The main vacuum valve of a furnace has a tubular body closed by a removable bonnet. This part ends the tube and receives the bonnet. Heights are from the bonnet's underside.

- Tube: 304 stainless, 204 mm outside, 3 mm wall, ending 16 mm below the datum. The joint must be leak-tight for good.
- Bonnet: 236 mm across, with eight M8 screws on a 218 mm circle, sealed by an O-ring 188 x 4 mm.
- Service: the valve's plate, 176 mm across, comes out through this part with the bonnet.
- Load: the valve's closing force, estimated at 3.8 kN, pushes the bonnet up. Argon at 20 kPa adds 0.6 kN.
- Room: a port flange stands 122 mm from the valve's axis.
- Vacuum: 1.3e-5 mbar.
- Quantity: 20 a year.

Welding pulls a thin tube out of round, and an O-ring needs a true face. So the collar is turned from a plasma-cut 304 ring and welded on; only then are the seal groove and the threads cut.

A 3 mm spigot, 197.8 mm across, centres it in the tube's 198 mm bore. The opening is 180 mm, which passes the 176 mm plate with 2 mm all round.

The groove is 5.4 mm wide and 3 mm deep and squeezes the 4 mm cord by 25%. Its inner wall is 188 mm across, so the ring lies against it, and vacuum draws it the same way.

The M8 threads lie outside the ring and come out 3 mm clear of the tube. They can run right through the 16 mm flange without opening a leak. Each screw takes 4.4 / 8 = 0.55 kN, or 15 MPa.

The 236 mm rim matches the bonnet and stays 4 mm from the port flange.

The part in CadQuery (millimetres):

```python
"""Valve collar."""

import cadquery as cq

WELD_GAP = 0.2
PILOT = 3
ISO_T = 16
CORD = 4
GROOVE_W = 5.4
GROOVE_DEEP = 3
VALVE_D = 204
VALVE_WALL = 3
COLLAR_BORE = 180
BONNET_D = 236
BONNET_CORD_D = 192
BONNET_SCREWS = (218 / 2, 22.5, 360, 8)  # radius, start angle, sweep, count

# For a ring of mean diameter BONNET_CORD_D, which lies on the inner wall.
groove_inner = (BONNET_CORD_D - CORD) / 2
groove_outer = groove_inner + GROOVE_W

collar = (
    cq.Workplane("XY")
    .circle(BONNET_D / 2)
    .extrude(-ISO_T)
    .faces("<Z")
    .workplane()
    .circle((VALVE_D - 2 * VALVE_WALL - WELD_GAP) / 2)
    .extrude(PILOT)
    .faces(">Z")
    .workplane()
    .hole(COLLAR_BORE)
    .faces(">Z")
    .workplane()
    .circle(groove_outer)
    .circle(groove_inner)
    .cutBlind(-GROOVE_DEEP)
    .faces(">Z")
    .workplane()
    .polarArray(*BONNET_SCREWS)
    .hole(8, ISO_T)
)

result = collar
```
